Round the front half of a robot's deck runs an upright edge that closes the gap between a 4 mm top plate and the deck above it, and people will lean on it and run their hands along it. From the underside of the top plate, which is height 0, the deck's surface is at 58 mm; seen from above, the outside is 600 mm wide and runs from mid-length to a front 430 mm ahead, flat over 400 mm and then falling back at 18° to R40 corners. A hatch 384 mm wide sits in the middle of the front and folds down over it in a bend of 8 mm outer radius, ending 18.5 mm below the deck's surface and flush with the outside; 60 are needed a year.

The shape is the same at every height, so a single strip can follow it: 2 mm DC01, 58 mm wide, cut flat by laser and then formed. It has two kinks of 18° with 8 mm inner radius, and two rolled corners of 38 mm inside, which makes R40 outside. One strip leaves no joint at the front, where it would show.

The hatch needs a notch. It is 385 mm wide and 19 mm deep, leaving a 0.5 mm seam at each side and below. Its ends lie at 192.5 mm from the middle, short of the kinks at 200, so the bends are full height. Under the notch 39 mm of strip remains.

The strip is welded to the top plate's edge. Hands run along it, so its long edges are broken by 0.25 mm, by hand, since the formed strip is too springy to clamp. A hand meets the notch's ends too: the hatch's bend falls away beside them, so square upper corners would stand 3.3 mm proud of it. Both corners are therefore rounded to R5 in the laser cut, which leaves 0.5 mm proud at the notch's ends and stops short of the kinks, and the 0.25 mm break runs on round them and down the notch's upright edges. The rounding bares the deck's own square corners, 2.5 mm in from the outside, which stand 1.7 mm proud of the bend: the deck's designer is asked to round them to R3, seen from above, which leaves 0.4 mm, and to break their edges by 0.25 mm too.

CAD program (CadQuery, mm):

```python
"""Front rim. Its edges, the notch's too, are broken with a hand bevelling tool before it is welded on."""

import math
import cadquery as cq

BASE_LENGTH, BASE_WIDTH = 860, 600
NOSE_WIDTH, FACET_ANGLE, CORNER_R = 400, 18, 40
DECK_BOTTOM = 204
DECK_TOP = 262
SEAM = 0.5
RIM_T = 2
HATCH_WIDTH = 384
HATCH_DROP = 19
NOTCH_R = 5  # at the notch's upper corners, beside which the hatch's bend falls away
EDGE_BREAK = 0.25  # chamfer on the cut edges of sheet that a hand meets


def tan(angle):
    return math.tan(math.radians(angle))


def plan_corner(inset):
    """The front right of the base's outline at that inset: where the facet begins, and where it meets the side."""
    x, y = BASE_WIDTH / 2 - inset, BASE_LENGTH / 2 - inset
    kink = NOSE_WIDTH / 2 - inset * tan(FACET_ANGLE / 2)
    return (kink, -y), (x, -y + (x - kink) * tan(FACET_ANGLE))


def front_half(inset, kink_r):
    """The front half of the outline at that inset, as a block of the rim's height."""
    (a, b), (c, d) = plan_corner(inset)
    return (
        cq.Workplane("XY")
        .polyline([(-c, 0), (-c, d), (-a, b), (a, b), (c, d), (c, 0)])
        .close()
        .extrude(DECK_TOP - DECK_BOTTOM)
        .edges("|Z")
        .filter(lambda edge: abs(edge.Center().y - d) < 0.01)
        .fillet(CORNER_R - inset)
        .edges("|Z and <Y")
        .fillet(kink_r)
    )


rim = front_half(0, 5 * RIM_T).cut(front_half(RIM_T, 4 * RIM_T))

notch = (
    cq.Workplane("XY")
    .box(HATCH_WIDTH + 2 * SEAM, 20, 2 * HATCH_DROP)
    .translate((0, -BASE_LENGTH / 2, DECK_TOP - DECK_BOTTOM))
)
rim = (
    rim.cut(notch)
    .edges("|Y and >Z")
    .filter(lambda edge: edge.Length() < RIM_T + 0.01)
    .fillet(NOTCH_R)
)

# All edges but those that run through the sheet or up its full height, at its ends and bends
rim = (
    rim.edges()
    .filter(lambda edge: min(abs(edge.Length() - across) for across in (RIM_T, DECK_TOP - DECK_BOTTOM)) > 0.01)
    .chamfer(EDGE_BREAK)
)

result = rim
```
